- Carries the induced current in a 25 W motor's rotor, at up to full standstill current during a jam.
- Core: 40 mm long, 41.5 mm across, with 18 closed slots of about 26 mm², between 11 and 20.3 mm radius, twisted 15° end to end.
- Shaft through the middle: 14 mm at most.
- Stator bore 42 mm; windings beyond the core begin at 44 mm diameter.
- Fixed hub faces stand 7 mm behind the core and 8.5 mm in front of it.
- The works' pressure foundry melts one general-purpose alloy only.
- Quantity: 4,000 a year.

Eighteen bars joined at both ends, inside closed and twisted slots, are simplest to cast in place. The foundry's melt is A380, at about 0.085 ohm mm²/m warm. One bar is then 0.085 × 0.040 / 26 = 131 micro-ohm. That is more than pure aluminium would give and costs some slip.

Thick end rings keep the rest of the path short of resistance. They run from 19.5 to 40.8 mm across and 6 mm out, with a mean section of 61 mm², and cover every slot mouth. At 6 mm they clear the rear hub by 1 mm and the front one by 2.5 mm.

The outside is 0.35 mm inside the core's rim, so grinding the core does not touch the rings. Their sides have 4° of draft, and the outer edges are rounded by 1 mm.

The part in build123d (millimetres):

```python
"""Rotor cage."""

import math
from build123d import *

SHEET = 0.5
SHEETS = 80
STACK = SHEET * SHEETS
SLOTS = 24
BARS = 18
SKEW = 360 / SLOTS
BAR_OUTLINE = [(11, -0.7, 0.6), (20.3, -2.3, 1.8), (20.3, 2.3, 1.8), (11, 0.7, 0.6)]  # x, y, radius
END_RING_INSIDE, END_RING_OUTSIDE, END_RING_HEIGHT, END_RING_DRAFT = 19.5, 40.8, 6, 4


def slope(angle, length):
    return length * math.tan(math.radians(angle))


def turned(profile):
    """A ring or shaft from its half section: (diameter, z) all round."""
    with BuildPart() as part:
        with BuildSketch(Plane.XZ):
            Polygon(*[(d / 2, z) for d, z in profile], align=None)
        revolve(axis=Axis.Z)
    return part.part


def rounded_outline(corners):
    """A face from (x, y, radius) corners."""
    with BuildSketch() as sketch:
        Polygon(*[c[:2] for c in corners], align=None)
        for x, y, radius in corners:
            if radius:
                fillet(sketch.vertices().sort_by_distance((x, y, 0))[0], radius)
    return sketch.sketch


def skewed(outline):
    """An outline drawn through the rotor stack along its skew."""
    return Solid.extrude_linear_with_rotation(outline.face(), (0, 0, 0), (0, 0, STACK), SKEW)


bar, lean = skewed(rounded_outline(BAR_OUTLINE)), 2 * slope(END_RING_DRAFT, END_RING_HEIGHT)
with BuildPart() as cage:
    with PolarLocations(0, BARS):
        add(bar)
    for root, tip in ((0, -END_RING_HEIGHT), (STACK, STACK + END_RING_HEIGHT)):
        add(turned([(END_RING_INSIDE, root), (END_RING_OUTSIDE, root), (END_RING_OUTSIDE - lean, tip), (END_RING_INSIDE + lean, tip)]))
    fillet(cage.edges().group_by(Axis.Z)[0] + cage.edges().group_by(Axis.Z)[-1], 1)

result = cage.part
```
